One end of a folded equipment box on a glass lifter is still open, and this part closes it; 200 are needed a year. The box body is 1.5 mm sheet, 354 mm wide and 128 mm high outside, with its upper +x corner cut back 60 mm at 45 degrees and 21 mm flanges along both top edges. Measure x from mid-width, positive to the left as seen from outside this end, and z from the underside. Two air fittings, 16 mm across flats, pass through at x = 0 and 44, z = 30, and are tightened with a socket. A charging jack with an M12 neck, 11 mm across two flats, sits at (-140, 95), and a sounder with a 28 mm neck at (-75, 88). A flat lid at z = 128 needs an M5 fixing at x = -30, 11 mm in from the outer face. The site is dusty but dry.

The wall slips inside the body with 0.2 mm of play, so the body locates it for a few stitch welds at the corners. It is laser-cut from the same 1.5 mm DC01, which keeps the welds between equal thicknesses.

One flange, 21 mm deep, folds inwards under the lid and holds a clinch nut in a 6.4 mm hole. It runs from x = -155.5 to 95.5, leaving 0.5 mm to the body's own flanges. Relief slots 2 mm wide at its ends keep the bend from tearing the wall.

The two fitting holes are 26 mm, so that a socket passes over the 16 mm hexagons. That leaves up to 5 mm open round each fitting, where dust would get in, so a foam ring, 12 mm inside, 34 mm outside and 5 mm thick, closes each gap. It is pushed over the fitting once that is tight and before its hose goes in, grips the 13.8 mm round body behind the hexagon, and is glued to the inside of the wall. The sounder's hole is 28.5 mm. The jack's is 12.2 mm with flats 11.2 mm apart, which stop the jack from turning when its nut is tightened or a plug is twisted.

The part in CadQuery (millimetres):

```python
"""Far box end. Its outside lies on y = 0 and its flange points to -y; the underside of the box is at z = 65."""

import math
import cadquery as cq

TUBE = 60
CUP_X = 210
AXIS_Z = 95  # centre of the air fittings
FRAME_BOTTOM = AXIS_Z - TUBE / 2
CROSS_Y, CROSS_L = 217, 2 * CUP_X - TUBE
RESERVE_X = 44
SHEET, BEND_R = 1.5, 1.5
BOX_PLAY = 3  # between the box and the lifter's frame
BOX_X, BOX_Y, BOX_TOP = CROSS_L / 2 - BOX_PLAY, CROSS_Y - TUBE / 2 - BOX_PLAY, 193
SLOPE, FLANGE = 60, 21  # the body's upper +x corner is cut back at 45 degrees
RIDGE_X = BOX_X - SLOPE
END_PLAY, RELIEF = 0.2, 2
COVER_XS = (-166, -30, 106)
COVER_Y = 173
NUT_M5_HOLE = 6.4
FITTING_HOLE = 26  # clears a socket on the push-in fittings; a foam ring glued inside closes the gap round each
SOUNDER_X = -75
SOUNDER_Z = 153
SOUNDER_HOLE = 28.5
CHARGE_X, CHARGE_Z, CHARGE_HOLE, CHARGE_FLATS = -140, 160, 12.2, 11.2

END_FLANGE = (FLANGE - BOX_X + 0.5, RIDGE_X - FLANGE - 0.5)
END_FLANGE_L = END_FLANGE[1] - END_FLANGE[0]

# The flat wall of a box end, up to the start of its flange's bend
gap = SHEET + END_PLAY
slant, bend = gap * math.tan(math.pi / 8), BOX_TOP - SHEET - BEND_R
flat_z = math.sqrt(CHARGE_HOLE**2 - CHARGE_FLATS**2) / 2  # half the height of the charge hole's flats

wall = (
    cq.Workplane("XZ")
    .polyline([
        (gap - BOX_X, BOX_TOP - gap),
        (gap - BOX_X, FRAME_BOTTOM + gap),
        (BOX_X - gap, FRAME_BOTTOM + gap),
        (BOX_X - gap, BOX_TOP - SLOPE - slant),
        (RIDGE_X - slant, BOX_TOP - gap),
    ])
    .close()
    .extrude(SHEET)
    .edges("|Y")
    .fillet(BEND_R)
)
wall = wall.cut(
    cq.Workplane("XZ")
    .center(sum(END_FLANGE) / 2, bend + FLANGE / 2)
    .rect(END_FLANGE_L, FLANGE)
    .extrude(SHEET)
)
wall = wall.cut(
    cq.Workplane("XZ")
    .pushPoints([(END_FLANGE[0] - RELIEF / 2, bend + RELIEF), (END_FLANGE[1] + RELIEF / 2, bend + RELIEF)])
    .slot2D(4 * RELIEF, RELIEF, 90)
    .extrude(SHEET)
)
wall = wall.cut(
    cq.Workplane("XZ")
    .pushPoints([(0, AXIS_Z), (RESERVE_X, AXIS_Z)])
    .circle(FITTING_HOLE / 2)
    .extrude(SHEET)
)
wall = wall.cut(
    cq.Workplane("XZ")
    .center(SOUNDER_X, SOUNDER_Z)
    .circle(SOUNDER_HOLE / 2)
    .extrude(SHEET)
)
wall = wall.cut(
    cq.Workplane("XZ")
    .center(CHARGE_X, CHARGE_Z)
    .moveTo(-CHARGE_FLATS / 2, -flat_z)
    .threePointArc((0, -CHARGE_HOLE / 2), (CHARGE_FLATS / 2, -flat_z))
    .lineTo(CHARGE_FLATS / 2, flat_z)
    .threePointArc((0, CHARGE_HOLE / 2), (-CHARGE_FLATS / 2, flat_z))
    .close()
    .extrude(SHEET)
)

# The flange with its bend
outer_r = BEND_R + SHEET
flange = (
    cq.Workplane("YZ", origin=(END_FLANGE[0], 0, 0))
    .moveTo(-FLANGE, BOX_TOP)
    .lineTo(-outer_r, BOX_TOP)
    .tangentArcPoint((outer_r, -outer_r))
    .lineTo(0, BOX_TOP - 2 * outer_r)
    .lineTo(-SHEET, BOX_TOP - 2 * outer_r)
    .lineTo(-SHEET, bend)
    .tangentArcPoint((-BEND_R, BEND_R))
    .lineTo(-FLANGE, BOX_TOP - SHEET)
    .close()
    .extrude(END_FLANGE_L)
)

nut_hole = (
    cq.Workplane("XY", origin=(COVER_XS[1], COVER_Y - BOX_Y, BOX_TOP))
    .circle(NUT_M5_HOLE / 2)
    .extrude(-2 * SHEET)
)

result = wall.union(flange).cut(nut_hole)
```
